An electric cylinder stands on this part and leans by a degree or two about a 16 mm hinge pin, with up to 8.1 kN of push or pull. The pin grips 54.3 mm between its head and its retaining ring. It passes through a cross shaft that is 30 mm wide over its bushes' flanges, 36 mm in diameter and 45.6 mm long across the pin. The cylinder's lower face lies 31 mm above the pin; four M6 screws, whose heads are on this part, run up into it at ±30 mm, and a lid beside it begins 38.5 mm from the axis. Indoor use; 180 a year.

The part is a fork with a flange, milled from a block of 6061, so that both pin holes can be reamed in line in one setting.

The lugs stand 30.4 apart, 0.4 more than the shaft with its bushes, and measure 54 over all, 0.3 less than the pin's grip. Each is then 11.8 thick. The pin presses on them with 8,100/(2 × 16 × 11.8) = 21 MPa, and across the 36 mm eyes the metal left beside the bore sees 17 MPa.

The flange starts 21 mm from the pin, 3 mm clear of the shaft's 18 mm radius, which is enough for the small lean. It is 10 thick and 76 square, so it stays off the lid. The lugs are only 36 wide, which keeps them 7 mm away from the screw heads.

CAD program (CadQuery, mm):

```python
"""Clevis. Under each cylinder. Drawn upside down: its flange, which meets the cylinder, is down.

The origin is on the pin's axis, midway between the lugs; the pin lies along x.
"""

import cadquery as cq

CLEAR = {3: 3.4, 4: 4.5, 5: 5.5, 6: 6.6, 8: 9, 10: 11, 12: 13.5}
LEAD_IN = 0.5
PIN_D = 16
BUSH_FLANGE = 2
EYE_W, EYE_R = 26, 18
FORK_GAP, FORK_W = EYE_W + 2 * BUSH_FLANGE + 0.4, 54
CLEVIS_ROOT, CLEVIS_H = 21, 31
BODY, BODY_R, TIE = 76, 8, 30
TIES = [(x, y) for x in (-TIE, TIE) for y in (-TIE, TIE)]


def lugs(root, width=FORK_W, gap=FORK_GAP, bore=PIN_D):
    """Two lugs round a pin along x, which rise from root below it."""
    return (
        cq.Workplane("YZ")
        .moveTo(-EYE_R, -root)
        .lineTo(-EYE_R, 0)
        .threePointArc((0, EYE_R), (EYE_R, 0))
        .lineTo(EYE_R, -root)
        .close()
        .moveTo(0, 0)
        .circle(bore / 2)
        .extrude(width / 2, both=True)
        .cut(cq.Workplane("XY").box(gap, 4 * EYE_R, 4 * EYE_R))
        # Chamfers at the mouths of bores.
        .faces("<X or >X")
        .edges(cq.selectors.RadiusNthSelector(0))
        .chamfer(LEAD_IN)
    )


flange = (
    cq.Workplane("XY", origin=(0, 0, -CLEVIS_H))
    .rect(BODY, BODY)
    .extrude(CLEVIS_H - CLEVIS_ROOT)
    .edges("|Z")
    .fillet(BODY_R)
    .cut(
        cq.Workplane("XY", origin=(0, 0, -CLEVIS_H))
        .pushPoints(TIES)
        .circle(CLEAR[6] / 2)
        .extrude(CLEVIS_H - CLEVIS_ROOT)
    )
)

result = flange.union(lugs(CLEVIS_ROOT))
```
